Hands must not reach the point where the floor chains run on to their rear sprockets. From below, the tail of the feed wagon is open there; close it with something a fitter can take off.

Measure forward from the rear panel's inner face, and up from the underside of the two side sills. The sills are 40 mm wide, 1,064 mm over their outer faces. Below them sit 8 mm thick pads with M5 threads, 512 mm left and right of centre, at 32, 192, 482 and 642 mm. The side walls inside the sills are 980 mm apart. The last of the existing pans under the chain ends at 677 mm, with its lower edge 64 mm up, so the step in height there has to be closed too. The pans hang from angle rails on the side walls. A 4 mm thick leg of each rail lies against its wall, reaches down to 60.5 mm up, and runs on past the pans to 252 mm.

Damp feed drops on it daily. The only load is that feed and a knee or hand from below. Sixty a year.

One sheet closes both openings: a flat plate under the sills and a flange at its front that rises to the pans.

The plate is 1,064 × 665 mm, flush with the sills' outer faces and 7 mm short of the rear panel. Eight 6.6 mm holes take M5 screws into the pads; the oversize lets the plate find all eight threads. The 8 mm pads leave an equally low slit along each sill.

A second flange, 25 mm high and 972 mm wide, is folded up along the rear edge within the 665 mm, with a relief cut 2 mm wide at each end. A flat edge is too weak here: over the 1,024 mm between the screws only their grip keeps it taut. While they hold, it sags about 3 mm under the sheet's own weight. Under a load of feed the sheet can creep inward in its oversize holes, by up to 0.8 mm a side, and that lets a flat edge sag as much as 25 mm. The 8 mm slit under the rear panel then opens to about 33 mm, enough for a hand.

The flange carries that load as a beam. Counted without the plate, it has a second moment of area of 1.5 × 25³ / 12 = 1,950 mm⁴. Half of the sheet's 9.5 kg and of, say, 20 kg of feed is 145 N, and under that it sags 5 × 145 × 1,024³ / (384 × 200,000 × 1,950) = 5 mm. It stands 15.5 mm up inside the rear panel, so it still laps the panel by 10 mm, and the way in stays 7 mm wide.

The front flange is 68 mm high. It starts from a plate that hangs 9.5 mm below the sills, so its edge ends about 6 mm under the pans. It is 972 mm wide, which leaves 4 mm to each wall, and it also stiffens the long front edge. At 70 mm its upper corners would just touch the legs of the angle rails, with nothing left for tolerance; at 68 mm they clear the legs by 2 mm.

Stainless 304, 1.5 mm thick, survives wet feed unpainted and is light enough for one person to hold overhead. It is laser-cut, with two folds.

CAD program (CadQuery, mm):

```python
"""Tail guard.

x runs across, y rearward from the plate's front edge, 672 mm before the rear panel's inner face,
and z up from the plate's underside, 9.5 mm below the sills.
"""

import cadquery as cq

WALL_X = 490
WALL_T = 2
SKIN_X = WALL_X + WALL_T
SILL_W = 40
PAD_SCREWS = 160
TAIL_GUARD_L = 665
TAIL_GUARD_PADS = (110, 560)
CLEAR = {3: 3.2, 4: 4.5, 5: 5.5, 6: 6.6, 8: 9, 10: 11, 12: 13.5, 16: 17.5}
GUARD_T = 1.5
SIDES = (-1, 1)


def corners(width, height, at=(0, 0)):
    return [(at[0] + i * width / 2, at[1] + k * height / 2) for i in SIDES for k in SIDES]


INSIDE_W = 2 * WALL_X


def flange(y, outward, t, height):
    """Flange folded up from the sheet's edge at y; outward is the way along y that it faces."""
    return (
        cq.Workplane("YZ")
        .moveTo(y - outward * 0.5, 0)
        .lineTo(y, 0)
        .tangentArcPoint((y + outward * 2 * t, 2 * t), relative=False)
        .lineTo(y + outward * 2 * t, height)
        .lineTo(y + outward * t, height)
        .lineTo(y + outward * t, 2 * t)
        .tangentArcPoint((y, t), relative=False)
        .lineTo(y - outward * 0.5, t)
        .close()
        .extrude(WALL_X - 4, both=True)
    )


rear = TAIL_GUARD_L - 2 * GUARD_T

guard = (
    cq.Workplane("XY")
    .box(2 * (SKIN_X + SILL_W), TAIL_GUARD_L, GUARD_T, centered=(True, False, False))
    .edges("|Z")
    .fillet(6)
)
front_edge = cq.Workplane("XY", origin=(0, -6, 0)).box(INSIDE_W - 8, 6, GUARD_T, centered=(True, False, False))
# leaves a relief cut at each end of the rear flange
rear_plane = cq.Workplane("XY", origin=(0, TAIL_GUARD_L - 6, 0))
rear_cut = rear_plane.box(INSIDE_W - 4, 6, GUARD_T, centered=(True, False, False), combine=False)
rear_edge = rear_plane.box(INSIDE_W - 8, 6 - 2 * GUARD_T, GUARD_T, centered=(True, False, False), combine=False)

guard = (
    guard.union(front_edge)
    .cut(rear_cut)
    .union(rear_edge)
    .faces(">Z")
    .workplane(origin=(0, 0, GUARD_T))
    .pushPoints([p for y in TAIL_GUARD_PADS for p in corners(2 * SKIN_X + SILL_W, PAD_SCREWS, (0, y))])
    .hole(CLEAR[6])
    .union(flange(-6, -1, GUARD_T, 68))  # passes under the legs of the angle rails
    .union(flange(rear, 1, GUARD_T, 25))  # keeps the rear edge from sagging
)

result = guard
```
